- Job: hangs under a small quadcopter's frame and holds four upright sensor boards that look forward, left, back and right.
- Datum: centre of the board, x forward, y left.
- Pins pass through it: 0.5 mm square, two rows of ten at 2.0 mm pitch, y = ±11 mm.
- Sensor boards: 0.8 mm thick (up to 0.88), 11 mm long. Inner faces at 15.4 mm front and rear, 14.8 mm left and right. Each has two tabs in its foot; measured from its middle, positive to the left when looking outward, they span -5.5 to -2.5 mm and 3.9 to 5.5 mm, with 0.5 mm radii at their inner roots. Outlines may be 0.2 mm large. The tabs carry supply and are soldered.
- Motor sockets with their plugs hang above, on the diagonals from 16.2 to 22.7 mm out and 4.25 mm wide. The plugs pull outward and then drop, and must do so with this board fitted.
- Indoor use; mass counts.
- Yearly need: 3,000.

This is a routed FR4 circuit board. Nothing heavy hangs on it, so 0.8 mm is enough and saves mass.

The outline, 35 × 33.6 mm, reaches out only where the sensor boards stand. On the diagonals it is cut back to stay inside 17.5 mm, so a motor plug can drop past the edge.

Each sensor board gets two plated slots, 4.3 and 2.9 mm long for tabs of 3.0 and 1.6 mm. The unequal lengths stop it going in reversed. Slots are 1.1 mm wide, which clears the thickest board by 0.22 mm. They run 0.5 mm past the tab on the outside and 0.8 mm on the inside, because a router leaves round slot ends that would foul the tabs' square corners; the longer side also clears their rounded roots. With that much play the sensor boards need a jig while they are soldered.

Pin holes are 0.9 mm, and the outline's corners are rounded to 1.5 mm.

The model, in CadQuery:

```python
"""Ranger board."""

import cadquery as cq

PORT_PINS, PORT_PITCH, PORT_ROWS, PORT_HOLE = 10, 2, 22, 0.9
THIN_BOARD = 0.8
RANGER_QUARTER, RANGER_CORNER = ((17.5, 6.8), (12.5, 7.8), (10.5, 10.2), (10.5, 13.8), (6.5, 16.8)), 1.5
WING_LENGTH = 11
TAB_WIDTHS = {-1: 3, 1: 1.6}
TAB_ROOT = 0.5
SLOT_WIDTH, SLOT_OUTER, SLOT_INNER = THIN_BOARD + 0.3, 0.5, TAB_ROOT + 0.3  # width, and how far it runs past each side of the tab
WING_SLOTS = {end: (end * (WING_LENGTH - width + SLOT_OUTER - SLOT_INNER) / 2, width + SLOT_OUTER + SLOT_INNER) for end, width in TAB_WIDTHS.items()}  # middle, length
WING_SEATS = {"front": (0, 15.4), "left": (90, 14.8), "rear": (180, 15.4), "right": (270, 14.8)}


left = [*RANGER_QUARTER, *[(-x, y) for x, y in reversed(RANGER_QUARTER)]]
board = (
    cq.Workplane("XY")
    .polyline([*left, *[(x, -y) for x, y in reversed(left)]])
    .close()
    .extrude(THIN_BOARD)
    .edges("|Z")
    .fillet(RANGER_CORNER)
)
for angle, distance in WING_SEATS.values():
    for middle, length in WING_SLOTS.values():
        slot = (
            cq.Workplane("XY")
            .center(distance + THIN_BOARD / 2, middle)
            .slot2D(length, SLOT_WIDTH, 90)
            .extrude(THIN_BOARD)
            .rotate((0, 0, 0), (0, 0, 1), angle)
        )
        board = board.cut(slot)

result = (
    board.faces(">Z")
    .workplane(origin=(0, 0, 0))
    .rarray(PORT_PITCH, PORT_ROWS, PORT_PINS, 2)
    .hole(PORT_HOLE)
)
```
